A camera cradle tilts between the two side arms of a yoke. This arm holds the tilt drive and joins it to the yoke's cross tube. Datum: the tilt axis, at the drive's back face; "in" means towards the camera.

The drive is 36 mm across and points inwards. Its back has four M3 threads, 24 mm apart along the arm and 14 mm apart in height.

The cross tube is 16 mm across, parallel to the tilt axis and 102.5 mm behind it. It starts 7 mm in and is bonded. An upright M3 screw crosses it 18 mm in.

The cradle swings within 36 mm of the tilt axis, from 25 mm in. For bonding, an 8 mm ground bar lies along the tilt axis through both arms.

Drive and half the cradle weigh about 0.3 kg; landing shocks reach 13 g. Keep it light, since it all has to be balanced. Forty a year.

The two axes must be parallel or the cradle will bind, so I mill the arm from one block of 6061-T6 and cut the drive's recess and the tube's seat in one set-up.

In front is a round pad. The drive sits in a 36.05 mm recess, 1.5 mm deep, which centres it; the screws pass through 4 mm of plate behind. An 8 mm hole in the middle takes the bonding bar.

The pad lies outboard and the tube further in, so the arm steps inwards behind the drive. The beam is 12 mm thick and 20 mm high, and ends 19 mm in, clear of the cradle. A window leaves 3 mm flanges top and bottom, where the metal works hardest in bending. At 13 g the load is only some 40 N.

At the back a boss 22 mm long and 24 mm high holds the tube in a 16.1 mm bore, with room for glue. The cross screw passes its upper wall and threads into the lower one.

CAD program (build123d, mm):

```python
"""Motor arm. x runs in, y back and z up; the origin lies on the tilt axis, 111 mm in from the drive's back face."""

from functools import cache
from build123d import *

QUADRANTS = ((-1, -1), (1, -1), (-1, 1), (1, 1))
CLEAR = {2.5: 2.9, 3: 3.4, 4: 4.5}
LEAD_IN = 0.4
DRIVE_D = 36
DRIVE_LENGTH = 27
DRIVE_SCREWS = [(7 * sx, 12 * sy) for sx, sy in QUADRANTS]
DRIVE_BEARING = (8, 16, 5, 10.6)  # 688: bore, outside, width, inner ring
DRIVE_RECESS = 1.5
ROLL_NECK = 14
ROLL_Y = 140 + ROLL_NECK
TUBE_SEAT = 16.1
CLAMP_DEPTH = 21
TUBE_Y = ROLL_Y - ROLL_NECK - DRIVE_LENGTH - CLAMP_DEPTH / 2
TILT_X, TILT_PLATE = -111, 4
YOKE_BOSS, YOKE_BEAM, YOKE_FLANGE = 24, 20, 3
MOTOR_ARM_X = (-104, -82)
MOTOR_BEAM_X = (-104, -92)
DOWN = (Align.CENTER, Align.CENTER, Align.MAX)


def facing(origin, z_dir, x_dir=None):
    return Location(Plane(origin=origin, x_dir=x_dir, z_dir=z_dir))


def drill(d, depth):
    """A plain hole, down from each location."""
    Cylinder(d / 2, depth, align=DOWN, mode=Mode.SUBTRACT)


def ream(d, depth):
    """A seat with its lead-in."""
    drill(d, depth)
    Cone(d / 2, d / 2 + LEAD_IN, LEAD_IN, align=DOWN, mode=Mode.SUBTRACT)


def outline(points):
    """A face through corners (x, y) or (x, y, radius)."""
    with BuildSketch(mode=Mode.PRIVATE) as face:
        Polygon(*[p[:2] for p in points], align=None)
        for x, y, radius in (p for p in points if len(p) > 2):
            fillet(face.vertices().sort_by_distance((x, y, 0))[0], radius)
    return face.sketch


TUBE_PIN_HOLE = 3.2


def slab(sketch, span, mode=Mode.ADD):
    """Extrudes a sketch in y and z between two values of x."""
    extrude(Plane.YZ.offset(span[0]) * sketch, span[1] - span[0], dir=(1, 0, 0), mode=mode)


def yoke_side(front):
    """A yoke arm from the side: the front corners, the beam and the boss round the tube."""
    half = [*front, (TUBE_Y - YOKE_BOSS / 2 - 5, YOKE_BEAM / 2, 6.2), (TUBE_Y - YOKE_BOSS / 2, YOKE_BOSS / 2, 2), (TUBE_Y + YOKE_BOSS / 2, YOKE_BOSS / 2, 5)]
    return outline(half + [(y, -z, *r) for y, z, *r in reversed(half)])


def tube_boss(x):
    with Locations(facing((x[0], TUBE_Y, 0), (-1, 0, 0)), facing((x[1], TUBE_Y, 0), (1, 0, 0))):
        ream(TUBE_SEAT, (x[1] - x[0]) / 2)
    with Locations((sum(x) / 2, TUBE_Y, YOKE_BOSS / 2)):
        drill(TUBE_PIN_HOLE, YOKE_BOSS / 2)
        drill(3, YOKE_BOSS)


def band(start, end):
    return outline([(start, -30), (end, -30), (end, 30), (start, 30)])


def beam_window(beam_from):
    start, end, half = beam_from + 2, TUBE_Y - YOKE_BOSS / 2 - 3, YOKE_BEAM / 2 - YOKE_FLANGE
    return outline([(start, -half, 4.2), (end, -half, 4.2), (end, half, 4.2), (start, half, 4.2)])


MOTOR_ARM_STEP, DRIVE_SEAT = (DRIVE_D / 2 + 2, DRIVE_D / 2 + 14), DRIVE_D + 0.05


def motor_arm_side():
    pad = DRIVE_D / 2 + 1.5
    return yoke_side([(-pad, pad, pad - 0.5), (8, pad, 20), (MOTOR_ARM_STEP[1], YOKE_BEAM / 2, 20)])


@cache
def make_motor_arm():
    outer, boss = TILT_X - TILT_PLATE, TUBE_Y - YOKE_BOSS / 2
    with BuildPart() as part:
        slab(motor_arm_side(), (outer, MOTOR_ARM_X[1]))
        slab(band(-30, MOTOR_ARM_STEP[0]), (TILT_X + DRIVE_RECESS, 0), Mode.SUBTRACT)
        slab(band(-30, boss), (MOTOR_BEAM_X[1], 0), Mode.SUBTRACT)
        slab(band(MOTOR_ARM_STEP[1], 120), (outer, MOTOR_BEAM_X[0]), Mode.SUBTRACT)
        slab(beam_window(MOTOR_ARM_STEP[1]), (outer, 0), Mode.SUBTRACT)
        tube_boss(MOTOR_ARM_X)
        with Locations(facing((TILT_X + DRIVE_RECESS, 0, 0), (1, 0, 0))):
            drill(DRIVE_SEAT, DRIVE_RECESS)
            drill(DRIVE_BEARING[0], DRIVE_RECESS + TILT_PLATE)  # for the bar on which the yoke is bonded
        with Locations([facing((TILT_X, y, z), (1, 0, 0)) for z, y in DRIVE_SCREWS]):
            drill(CLEAR[3], TILT_PLATE)
    return part.part


result = make_motor_arm()
```
